A dive housing's latch goes slack in deep water, so this slide must keep its lever down until a thumb moves it. Datum: hook pin axis, latch shut; x forward, y left, z up, mm.

- It rides inside the lever, between faces at y ±6.2, on two 2 mm pins at x 0, z 0 and x −14.5, z 0.4. The lever's nose begins at x 1.4.
- Case lugs, 3 thick with radius 3.4, stand on the rear pin at y ±4.5. The case's top is highest 1 mm behind the hook pin, at z −3.95, and falls away to front and rear.
- A post on the case, x −9.2 to −2.7, has its face at y −3.5 and a barb to y −2.5. Its top slopes from z 1.0 in front to 0.7 behind. The barb's underside slopes from z −1.1 in front to −1.4 behind. Catch under it, and snap past it on closing.
- A spring, 2.5 inside, pushes with 1.5 N from the face at y 6.2, when 5.2 long.
- The thumb moves it 1.6 to the left, through a window in the lever's top at z 3.4. In front of x −9.5 the window ends at y 2.6; the roof beyond that edge has its underside at z 2.35.
- A snag puts 43 N on the catch.
- 200,000 yearly, in salt water.

The lock needs a claw, a thumb pad and a guide on each pin. One small polycarbonate moulding gives all of them, drawn along the pins so that the holes need no slides.

A web 3.2 thick runs between the lugs and still clears them after the 1.6 stroke. Its eye sits on the rear pin. In front, an open fork fits over the hook pin and spans nearly the whole width between the lever's faces, so the slide can't cock.

The claw reaches to y −3.3, which is 0.8 under the barb, and moves 0.8 clear when the thumb pushes. Its edge is 0.9 thick and caught over 6.5, so 43 N shears it at about 7 MPa. The slope below it rides over the barb as the lever shuts.

A 2.2 spigot carries the spring. It stands in line with the claw and the thumb ridge, so push and spring don't twist the slide. The ridge rises 0.7 above the lever's top.

The part in CadQuery (millimetres):

```python
"""Latch lock."""

import cadquery as cq

DRAFT, FINE_DRAFT = 1, 0.5
PLAY = 0.2  # between moulded faces that move
LUG_T = 3
PIN_D = 2
PIN_GRIP = 2.1
LATCH_TILT = 2.5
LEVER_PIN = (-14.5, 0.4)
LATCH_TOP = 3.4
LATCH_WALL = 2
BAR_FRONT = -20
NECK_W = 24.2
NECK_BOTTOM = -3.6
LEVER_W = 17.4
LEVER_R = 3
LATCH_LUG_Y = 4.5
CHEEK_Y = LATCH_LUG_Y + LUG_T / 2 + PLAY
LEVER_HOLLOW = 1.4
LOCK_Y, LOCK_WEB, LOCK_BACK, LOCK_STROKE = 1, 3.2, -9.5, 1.6
CLAW_Y, CLAW_TOP, THUMB_H, FORK_BACK, FORK_H = -3.3, -1.25, 0.7, -2.2, 4.4
SPIGOT, SPIGOT_D = (-6.5, 0.4), 2.2  # carries the spring, in line with thumb ridge and claw

back = cq.Plane.named("XZ", origin=(0, LOCK_Y, 0))
web, pad, nose = LOCK_Y - LOCK_WEB, LATCH_TOP - LATCH_WALL, LEVER_HOLLOW - PLAY / 2

# The flanks run on a little way into the round tail
tail = (
    cq.Workplane(back)
    .moveTo(*LEVER_PIN)
    .circle(LEVER_R - 0.5)
    .extrude(LOCK_Y + CHEEK_Y, taper=FINE_DRAFT)
)
lock = (
    cq.Workplane(back)
    .polyline([
        (LEVER_PIN[0] - 0.6, -1.95),
        (LOCK_BACK + 1, NECK_BOTTOM),
        (0, NECK_BOTTOM),
        (nose, 0.5 - LEVER_R),
        (nose, LATCH_TOP),
        (LOCK_BACK, LATCH_TOP),
        (LEVER_PIN[0] - 0.2, 2.88),
    ])
    .close()
    .extrude(LOCK_Y + CHEEK_Y, taper=FINE_DRAFT)
    .union(tail)
)

# Room for the lug and the post, which leaves the thumb pad, the claw with its lead-in, and the fork's whole width
lug_room = (
    cq.Workplane("XZ", origin=(0, web, 0))
    .center(LOCK_BACK + BAR_FRONT / 2, 0)
    .rect(-BAR_FRONT, NECK_W)
    .extrude(CHEEK_Y)
)
post_room = (
    cq.Workplane("YZ", origin=(FORK_BACK, 0, 0))
    .polyline([
        (web, NECK_BOTTOM),
        (CLAW_Y, CLAW_TOP - 0.9),
        (CLAW_Y, CLAW_TOP),
        (web, CLAW_TOP),
        (web, pad),
        (-LEVER_W, pad + PLAY),
        (-LEVER_W, NECK_BOTTOM),
    ])
    .close()
    .extrude(BAR_FRONT)
    .rotate((0, 0, 0), (0, 1, 0), -LATCH_TILT)
)
lock = lock.cut(lug_room).cut(post_room)

# Under the lever's roof: the spring's spigot, and the rest of the fork's length
roof_depth = LOCK_Y + LOCK_STROKE + PLAY - CHEEK_Y
spigot = (
    cq.Workplane(back)
    .moveTo(*SPIGOT)
    .circle(SPIGOT_D / 2)
    .extrude(roof_depth, taper=FINE_DRAFT)
)
fork = (
    cq.Workplane(back)
    .center((FORK_BACK + nose) / 2, 0)
    .rect(nose - FORK_BACK, FORK_H)
    .extrude(roof_depth, taper=FINE_DRAFT)
)
lock = lock.union(spigot).union(fork)

# Thumb ridge; the fork runs between hook pin and lever nose, and the eye keeps the lock from turning
ridge = (
    cq.Workplane(back)
    .center(SPIGOT[0], LATCH_TOP)
    .slot2D(5, 2 * THUMB_H)
    .extrude(LOCK_STROKE, taper=DRAFT)
)
fork_slot = (
    cq.Workplane(back)
    .center(LEVER_R, 0)
    .slot2D(2 * LEVER_R + PIN_D + PLAY, PIN_D + PLAY)
    .extrude(LEVER_W, both=True)
)
eye = (
    cq.Workplane(back)
    .moveTo(*LEVER_PIN)
    .circle((PIN_GRIP + PLAY) / 2)
    .extrude(LEVER_W, both=True)
)
result = lock.union(ridge).cut(fork_slot).cut(eye)
```
